We need 200 pivot pins a year for the wheel suspension of an indoor robot. The pin carries a wheel's swing arm on a fixed fork, and the arm rocks about 3 degrees each way.

Measure everything from the pin's middle. On each side the fork's cheek runs from 27.5 to 30.5 mm, with an 8.1 mm hole. The arm's plain bush follows from 31 to 36.5 mm, with a bore of 8.06 mm. The pin must stay in place lengthwise but leave about 0.5 mm of play, because the bent parts scatter. A repairer must be able to take it out on the bench to change bushes.

The finished drive is lifted through an opening that reaches 42 mm to each side. A motor passes 6 mm above the pin's axis over the middle 57 mm. Each end carries up to 470 N across the pin, when the robot is heeled onto one wheel.

Both bushes and both cheeks are threaded from one side, so the pin keeps one diameter, 8 mm, from end to end. A head would only make it one-handed.

It is turned from C45 bar and blackened. Near each end is a groove 6 mm in diameter and 0.8 mm wide for a standard E-clip. The grooves' inner edges stand 73.6 mm apart; the bushes measure 73 mm over their ends, which leaves 0.6 mm. Each 0.7 mm clip also has 0.1 mm to shift in its groove, so the pin has 0.8 mm of play in all. That is 0.3 mm more than asked, so the grooves must move closer: with PIN_PLAY at 0.3 their inner edges stand 73.3 mm apart, the play is 0.5 mm in all and the pin 81.3 mm long. Even as drawn, with the arm hard over by its 0.5 mm beside the fork, the pin's end reaches 41.7 mm, inside the opening's 42 mm. Either clip comes off with a screwdriver.

The pin is 81.6 mm long, inside the 84 mm opening, and leaves 3.2 mm outside each groove. The ends have 0.5 mm chamfers to enter the bushes.

Strength is no issue: 470 N over 4.75 mm from cheek to bush gives about 44 MPa.

CAD program (CadQuery, mm):

```python
"""Swing pin."""

import cadquery as cq

LEAD = 0.5  # lead-in chamfer
BUSH, BUSH_FLANGE = (8, 10, 5.5), (15, 1)  # plain bush: bore, outside, length
E_CLIP = (6, 12, 0.7)  # DIN 6799: groove, outside, thickness
SWING_HALF = 32
PIN_D = 8
PIN_END = 4
PIN_PLAY = 0.6

PIN_GRIP = 2 * (SWING_HALF - BUSH_FLANGE[1] + BUSH[2]) + PIN_PLAY


def make_swing_pin():
    """Bright bar, with a groove for an E-clip at each end."""
    r, groove_r, groove, end = PIN_D / 2, E_CLIP[0] / 2, PIN_GRIP / 2, PIN_GRIP / 2 + PIN_END
    past = groove + E_CLIP[2] + 0.1
    half = [(r, groove), (groove_r, groove), (groove_r, past), (r, past), (r, end - LEAD), (r - LEAD, end), (0, end)]
    return (
        cq.Workplane("XZ")
        .polyline([(x, -z) for x, z in half[::-1]] + half)
        .close()
        .revolve(360, (0, 0), (0, 1))
    )


result = make_swing_pin()
```
